In a driverless cart carrier, the deck that holds the front wheels hangs under the base plate, and this part keeps the two 15 mm apart on one side. Two M8 screws, 90 mm apart in the direction of travel, come up through the deck and into the base plate, clamping with about 16 kN each. The deck ends 15 mm behind the rear screw. A bracket's edge runs at 45 degrees past the front outer corner, 23 mm from the front screw's axis. One front wheel pushes up with 600 N, and with 940 N on a bump. Four are needed a year, for dry indoor use.

The part only has to be 15 mm thick and stiff under clamping, so I saw it from 30 x 15 mm flat bar in 6061-T6 and drill it. The bar's own faces are the working faces.

It is 116 mm long, 13 mm beyond each screw, which keeps it 2 mm inside the deck's rear edge and about 3 mm off the bracket. The two holes are 9 mm, clearance for M8.

With the holes taken off, about 3,350 mm² bears on each plate. Two screws at 16 kN press it with 9.5 MPa, far below yield, and the wheel's 940 N hardly changes that. The shape is symmetrical, so it fits either side and either way up.

CAD program (build123d, mm):

```python
"""Nose spacer."""

from build123d import *

BASE_Z = 238
NOSE_Z = (18, 223)
SPACER = (116, 30)
SPACER_X = (22, 112)
CLEAR = {3: 3.4, 4: 4.5, 5: 5.5, 6: 6.6, 8: 9}
Z = Vector(0, 0, 1)
ABOVE = (Align.CENTER, Align.CENTER, Align.MIN)
BELOW = (Align.CENTER, Align.CENTER, Align.MAX)


def facing(spot, way):
    return Location(Plane(spot, z_dir=way))


def drill(spots, out, diameter, depth):
    """Holes that enter at the spots of a face whose normal is out."""
    with Locations(*[facing(p, out) for p in spots]):
        Cylinder(diameter / 2, depth, align=BELOW, mode=Mode.SUBTRACT)


with BuildPart() as spacer:
    with Locations((sum(SPACER_X) / 2, 0, NOSE_Z[1])):
        Box(*SPACER, BASE_Z - NOSE_Z[1], align=ABOVE)
    drill([(x, 0, BASE_Z) for x in SPACER_X], Z, CLEAR[8], BASE_Z - NOSE_Z[1])

result = spacer.part
```
